A lifting platform is kept from drifting forward by one link on each side. Design that link.

It joins two parallel 20 mm pins. With the fixed pin as the origin, the platform's pin stands 152.07 mm ahead and 30 mm below when lowered, and 152.07 ahead and 30 above when raised. In between it may stray up to 4 mm forward.

Both pins stand out of steel plates whose outer faces are flush. The link runs outside them, within 25 mm of those faces, pin ends included. Flanged dry bushes are available for the pins: 23 mm outside, 15 mm long under a 1.5 mm flange.

The greatest load is a 4.5 kN pull. Both sides must match in length, or the platform will twist. Yearly need: 600.

Both end positions lie at the same distance from the fixed pin: √(152.07² + 30²) = 155 mm. That is the link's length between centres. At mid-stroke the platform strays 155 − 152.07 = 2.9 mm, within the 4 allowed.

The link is a flat bar with round ends, plasma-cut from 15 mm S355. The thickness equals the bush's length under its flange, so the bush is held along its whole body, and link and flange together take 16.5 of the 25 mm.

At 36 mm wide it leaves 6.5 mm each side of the 23 mm bore. The pull there gives 4,500/(13 × 15) = 23 MPa, and the bush sees 4,500/(20 × 15) = 15 MPa.

Plasma cutting is too coarse for the eyes, so both are drilled and reamed in one jig, which also makes every link the same length. Each bore has a 0.5 mm lead-in on the side from which its bush is pressed.

The model, in CadQuery:

```python
"""Guide link."""

import cadquery as cq

LEAD_IN = 0.5
LINK_WIDTH = 36
LINK_T = 15
LINK_BUSH = (20, 23, 16.5, 30)
GUIDE_LENGTH = 155


length = GUIDE_LENGTH
width = LINK_WIDTH
thickness = LINK_T
first = LINK_BUSH[1]
second = LINK_BUSH[1]

bar = (
    cq.Workplane("XY")
    .pushPoints([(length / 2, 0)])
    .slot2D(length + width, width)
    .pushPoints([(0, 0)])
    .circle(first / 2)
    .pushPoints([(length, 0)])
    .circle(second / 2)
    .extrude(thickness)
)
bar = (
    bar.faces("<Z")
    .edges("%CIRCLE")
    .edges(cq.selectors.RadiusNthSelector(0))
    .chamfer(LEAD_IN)
)

result = bar
```
